Reinforcement for the pin holes in a demolition arm's two largest joints.

- Each joint has a 40 mm pin through two 12 mm steel plates, which this piece thickens from outside. The joint turns on bushes between the plates, so the pin itself must stand still in them.
- The pin's head is 66 mm across and 3 mm thick, and lies on this piece at one end of the joint; a circlip keeps the other end. An M6 × 10 button screw goes through the head, 27.5 mm from the pin's centre.
- Worst force: an 80 mm cylinder at 200 bar, 100 kN, shared by the two plates.
- Shock from a hammer at 10 to 20 blows a second.
- 12 a year.

Half of 100 kN on a 40 mm pin in 12 mm of plate is 104 MPa of bearing. The steel would stand it once, but under hammering the hole would wear oval. Another 8 mm brings it down to 50,000/(40 × 20) = 63 MPa, without making the whole plate heavier.

A plain disc does this: S355, laser-cut, 78 mm across, welded round its rim. It stands 6 mm out beyond the pin's head all round, so the weld stays clear of the head's seat.

The 40 mm hole is its finished size. Disc and plate are both cut with a 38 mm hole. Once the discs are on and the joint's two plates are welded in place, both sides are bored to 40 in one set-up, so that the holes also line up across the joint. The pin has only 0.06 mm of play: if the disc were cut to size and welded on a few tenths off, the pin would not go in, or the disc would carry nothing and leave the plate at 104 MPa.

The 8 mm also holds the screw that keeps the pin from turning. Of its 10 mm, 3 lie in the head and 7 in the thread, so it does not reach the plate behind. The M6 hole sits 27.5 mm out, with 8.5 mm of steel left to the rim.

The part in CadQuery (millimetres):

```python
"""Doubler 40."""

import cadquery as cq

KEEPER, KEEPER_OUT = 6, 7.5  # the screw, and how far it stands from the shank
DOUBLER_T = 8
DOUBLER_D = 78

d = 40

result = (
    cq.Workplane("XY")
    .circle(DOUBLER_D / 2)
    .circle(d / 2)
    .moveTo(0, d / 2 + KEEPER_OUT)
    .circle(KEEPER / 2)
    .extrude(DOUBLER_T)
)
```
